A video transmitter in a closed rover cab turns 0.7 W into heat, and its bare board cannot shed it. Give it a cooler without a fan. Cab air may reach 48 °C.

Work from the middle of the transmitter's lower edge. The board is 15.6 mm wide and 13 mm high, and its flat back is held against the cooler by insulating thermal tape. A holder grips the cooler in an upright slot 1.41 mm wide. The slot's floor is at the datum's height and runs 9.25 mm to each side; beyond that the space is open down to 6.1 mm below. The cab's walls are 28.5 mm to either side, and leads cross 16 mm above.

Thin leads pass close by, so they must not be cut. We build ten a year.

Surface is what counts here. The bare board has about 400 mm² and, at 15 W/m²K for air and radiation together, would run 115 K above the cab.

A flat aluminium plate 50 mm wide fits between the walls with 3.5 mm to spare each side. It reaches up to the board's top and hangs 5.75 mm below the slot's floor on both sides, with a 19 mm notch where the holder stands. Its two faces give 1,640 mm², so 0.7 / (15 × 0.00164) = 28 K, or about 76 °C in the warmest air. At 1.21 mm thick it slides into the slot with 0.1 mm each side for glue, and heat reaches its ends with a drop of under 1 K.

It is laser-cut from sheet, with no bends. The corners are cut off by 2 mm and the edges tumbled smooth for the leads' sake. Black paint helps it radiate.

CAD program (FreeCAD, mm):

```python
"""Cooling plate. Spreads the transmitter's 0.7 W into the cab. Drawn flat, with Y up."""

import FreeCAD as App
import Part
from FreeCAD import Vector

PLAY = 0.25  # between printed pieces that nest
SEAM_Z = 30
EYE_HALF = 9.5
CRADLE_HALF = EYE_HALF - PLAY
VTX_Z = 36
VTX = (1, 15.6, 13)
COOLER_T, COOLER_HALF, COOLER_SPAN, COOLER_CORNER = 1.21, 25, (SEAM_Z + PLAY - VTX_Z, VTX[2]), 2

low, high = COOLER_SPAN
notch = CRADLE_HALF + PLAY
blank = Part.makePolygon([
    Vector(-COOLER_HALF + COOLER_CORNER, low, 0),
    Vector(-notch, low, 0),
    Vector(-notch, 0, 0),
    Vector(notch, 0, 0),
    Vector(notch, low, 0),
    Vector(COOLER_HALF - COOLER_CORNER, low, 0),
    Vector(COOLER_HALF, low + COOLER_CORNER, 0),
    Vector(COOLER_HALF, high - COOLER_CORNER, 0),
    Vector(COOLER_HALF - COOLER_CORNER, high, 0),
    Vector(-COOLER_HALF + COOLER_CORNER, high, 0),
    Vector(-COOLER_HALF, high - COOLER_CORNER, 0),
    Vector(-COOLER_HALF, low + COOLER_CORNER, 0),
    Vector(-COOLER_HALF + COOLER_CORNER, low, 0),
])
plate = Part.Face(blank).extrude(Vector(0, 0, COOLER_T))

result = plate
Part.show(result)
```
